A servo motor's holding brake is applied by springs and freed by a magnet. This is the magnet's iron body. Datum: shaft axis.

- Housing: 80 mm seat, 4 deep; three M3 screws from behind at radius 34, at 90°, 210° and 330°, reaching 6.5 in.
- A 24 mm shaft turns inside.
- Coil: 44.2 bore, 62.8 outside, 20 long, 440 ampere-turns hot. Its leads leave outward at 90°.
- Armature: 0.2 off the pole face when braked. It must be pulled in against 487 N.
- Six springs, 6 mm outside, give 81 N each at 21.2 long.
- Three spacers, 6.5 across, at radius 35.7, at 30°, 150° and 270°, carry 9.9 N m; their M4 screws reach 10.2 below the pole face.
- At most 28.1 mm long, which keeps the braked armature 0.4 off the end of the brake hub on the shaft; 130 °C; 6,000 a year.

The body is a flux path first, so it is mild steel, turned from hollow bar, milled and zinc plated. Pulling 487 N takes about 0.88 T in the inner pole's 960 mm². The back wall is 6 mm thick, or 829 mm² at the coil's bore, and sees 1.0 T, well short of saturation.

The coil's groove is 22 deep and leaves 2 mm for potting. With the back wall this makes 28 mm of length. The 26 mm bore clears the shaft by 1 mm.

Springs sit in the outer pole in 6.3 mm pockets, 21 deep; the 0.2 gap completes their 21.2. About 1 mm of wall remains on either side. Spacers stand in 6.55 mm counterbores, 2 deep, which take the torque in place of their screws. A slot 8 wide and 15.5 deep is open at the pole face, so the coil drops in with its leads attached.

The part in CadQuery (millimetres):

```python
"""Magnet body. Drawn from its back; the pole faces are at the top."""

from math import cos, radians, sin, tan
import cadquery as cq

SPIGOT_PLAY = 0.06
LEAD_IN = 0.4
THREADS = {2.5: (2.05, 0.45, 2.9), 3: (2.5, 0.5, 3.4), 4: (3.3, 0.7, 4.5), 5: (4.2, 0.8, 5.5), 8: (6.8, 1.25, 9)}
DRILL_POINT = 140
BRAKE_D = 80
BRAKE_BORE = 26
MAGNET_BODY_L = 28
BRAKE_COIL_R = (22, 31.5)
BRAKE_COIL_DEEP = 22
SPRING_R, SPRING_ANGLE, SPRINGS, SPRING_POCKET_D, SPRING_POCKET = 35.7, 0, 6, 6.3, 21
SPACER_ANGLE = 30
SPACER_SEAT_D = 6.55
SPACER_SEAT = 2
BRAKE_SCREW_R, BRAKE_SCREW_ANGLE = 34, 90
LEAD_SLOT_W = 8
LEAD_SLOT_DEEP = 15.5


def polar(r, angle):
    return r * cos(radians(angle)), r * sin(radians(angle))


def ring_of(r, count, start=0):
    return [polar(r, start + k * 360 / count) for k in range(count)]


def lean(depth, angle):
    return depth * tan(radians(angle))


def level(z):
    return cq.Workplane("XY", origin=(0, 0, z))


SPACERS = ring_of(SPRING_R, 3, SPACER_ANGLE)
BRAKE_SPRINGS = ring_of(SPRING_R, SPRINGS, SPRING_ANGLE)
BRAKE_SCREWS = ring_of(BRAKE_SCREW_R, 3, BRAKE_SCREW_ANGLE)
BRAKE_HOLE = (3, 7.5, 8.5)
SPACER_HOLE = (4, 9.5, 11)


def tapped(d, thread_deep, drill_deep):
    """A blind tapped hole that goes down from z = 0."""
    core = THREADS[d][0] / 2
    return (
        cq.Workplane("XZ")
        .polyline([(0, 0), (d / 2, 0), (d / 2, -thread_deep), (core, -thread_deep), (core, -drill_deep),
                   (0, -drill_deep - lean(core, 90 - DRILL_POINT / 2))])
        .close()
        .revolve(360, (0, 0, 0), (0, 1, 0))
    )


def lead_slot(z):
    """The way of the coil's leads through the outer pole; it is open to the pole face, so that the coil goes in with them."""
    return (
        level(z)
        .center(0, sum(BRAKE_COIL_R) / 2)
        .rect(LEAD_SLOT_W, BRAKE_D / 4, centered=(True, False))
        .extrude(-LEAD_SLOT_DEEP)
    )


spacer_hole = tapped(*SPACER_HOLE).val()
brake_hole = tapped(*BRAKE_HOLE).rotate((0, 0, 0), (1, 0, 0), 180).val()

body = (
    level(0)
    .circle((BRAKE_D - SPIGOT_PLAY) / 2)
    .circle(BRAKE_BORE / 2)
    .extrude(MAGNET_BODY_L)
    .faces("|Z")
    .edges()
    .chamfer(LEAD_IN)
    .cut(level(MAGNET_BODY_L).circle(BRAKE_COIL_R[1]).circle(BRAKE_COIL_R[0]).extrude(-BRAKE_COIL_DEEP))
    .cut(lead_slot(MAGNET_BODY_L))
    .cut(level(MAGNET_BODY_L).pushPoints(BRAKE_SPRINGS).circle(SPRING_POCKET_D / 2).extrude(-SPRING_POCKET))
    .cut(level(MAGNET_BODY_L).pushPoints(SPACERS).circle(SPACER_SEAT_D / 2).extrude(-SPACER_SEAT))
    .cut(level(MAGNET_BODY_L - SPACER_SEAT).pushPoints(SPACERS).eachpoint(lambda loc: spacer_hole.moved(loc), True))
    .cut(level(0).pushPoints(BRAKE_SCREWS).eachpoint(lambda loc: brake_hole.moved(loc), True))
)

result = body
```
